On top of a scouting vehicle a box carries a laser scanner and a camera. The scanner, 0.83 kg, stands on the box's top: its face is 103 mm across, with two dowels 4 mm thick and 4 long, 88.9 mm apart, and a central 1/4-20 thread 7.5 mm deep. Its screw comes from inside, 14.3 mm long under a washer 1.6 mm thick. The scanner must not turn out of line. The box closes on a plate of 122 x 140 mm with four holes on 106 x 124 mm for 4.2 mm tapping screws. A camera, 124 wide and 36 high, hangs on the front by two M4 screws 45 mm apart, 38 mm above the plate. Sun, rain and snow reach it; three are wanted a year.

Three boxes a year are best printed, and ASA stands sunlight. The box prints on its top, so the scanner's seat comes off the bed flat and the hollow opens upward. It is 72 mm high with 3 mm walls. The top is 6 mm thick, which leaves the screw 6.7 mm of thread in the 7.5 available.

A print can miss the 88.9 mm between the dowels by some 0.3 mm. One dowel therefore has a round 4.2 mm hole, which locates the scanner. The other has a slot of 4.2 x 5.4 mm along the line between them, which only sets the heading, to about 0.13 degrees. Both are 4.4 mm deep, so the dowels never touch bottom. The screw only clamps, through a loose 7 mm hole.

Corner bosses take the tapping screws. There are two air slots above the camera and two ports in one side. Rain and snow get in through them. In a box without a drain, but for what seeps out at the plate, water could stand up to the ports' lower edges, 31.5 mm deep or nearly half a litre. The front and rear walls therefore each have a notch 6 mm wide and 4 mm high in the middle of their rim, down to the plate, so that water runs out uphill and downhill.

The part in build123d (millimetres):

```python
"""Scanner housing."""

from build123d import *

X, Y, Z = Vector(1, 0, 0), Vector(0, 1, 0), Vector(0, 0, 1)
CLEAR = {3: 3.4, 4: 4.5, 5: 5.5, 6: 6.6, 8: 9, 10: 11}  # clearance holes, ISO 273
HEAD = (122, 140, 72)
HEAD_WALL = 3
HEAD_SCREWS = (106, 124)
SCANNER_PINS = 88.9
SCANNER_PIN_HOLE, SCANNER_PIN_SLOT, SCANNER_PIN_DEPTH = 4.2, 5.4, 4.4  # a round hole locates the scanner, and a slot in line with it sets its heading
SCANNER_SCREW_HOLE = 7  # the screw only clamps
CAMERA_Z = 38
CAMERA_SCREWS = 45
DRAIN_W, DRAIN_H = 6, 4  # notches in the rim, by which rain and melted snow leave


def frame(origin, z=Z, x=None):
    """A place from its origin, its z axis and, roughly, its x axis."""
    z = Vector(z).normalized()
    x = Vector(x) if x is not None else X if abs(z.X) < 0.9 else Y
    return Location(Plane(Vector(origin), x - z * x.dot(z), z))


def grid(across, along):
    return [(x * across / 2, y * along / 2) for x in (-1, 1) for y in (-1, 1)]


def holes(points, d):
    with Locations(*points):
        Circle(d / 2, mode=Mode.SUBTRACT)


def drill(places, d, depth=12):
    """Holes along z of each place, depth to either side of it."""
    with Locations(*places):
        Cylinder(d / 2, 2 * depth, mode=Mode.SUBTRACT)


width, length, height = HEAD
with BuildPart() as housing:
    with BuildSketch():
        RectangleRounded(width, length, 8)
    extrude(amount=height)
    chamfer(housing.edges().group_by(Axis.Z)[-1], 2)
    with BuildSketch() as hollow:
        Rectangle(width - 2 * HEAD_WALL, length - 2 * HEAD_WALL)
        holes(grid(HEAD_SCREWS[0] + 4, HEAD_SCREWS[1] + 4), 16)  # bosses
        fillet([v for v in hollow.vertices() if abs(abs(v.X) - width / 2 + HEAD_WALL) < 0.01 or abs(abs(v.Y) - length / 2 + HEAD_WALL) < 0.01], 2)
    extrude(amount=height - 2 * HEAD_WALL, mode=Mode.SUBTRACT)
    drill(grid(*HEAD_SCREWS), 3.3, 14)
    drill([(0, 0, height)], SCANNER_SCREW_HOLE)
    with BuildSketch(Plane.XY.offset(height)):  # for the scanner's dowels
        with Locations((-SCANNER_PINS / 2, 0)):
            Circle(SCANNER_PIN_HOLE / 2)
        with Locations((SCANNER_PINS / 2, 0)):
            SlotOverall(SCANNER_PIN_SLOT, SCANNER_PIN_HOLE)
    extrude(amount=-SCANNER_PIN_DEPTH, mode=Mode.SUBTRACT)
    drill([frame((side * CAMERA_SCREWS / 2, -length / 2, CAMERA_Z), Y) for side in (1, -1)], CLEAR[4], 5)
    with BuildSketch(Plane.XZ.offset(length / 2)):  # two air slots above the camera
        with Locations((0, height - 10), (28, height - 10)):
            SlotOverall(26, 5)
    extrude(amount=-HEAD_WALL, mode=Mode.SUBTRACT)
    with BuildSketch(Plane.YZ.offset(width / 2)):  # two ports
        with Locations((-16, 38), (14, 38)):
            RectangleRounded(12, 13, 1)
    extrude(amount=-HEAD_WALL, mode=Mode.SUBTRACT)
    Box(DRAIN_W, 2 * length, 2 * DRAIN_H, mode=Mode.SUBTRACT)  # a drain through the front and rear walls, down to the plate

result = housing.part
```
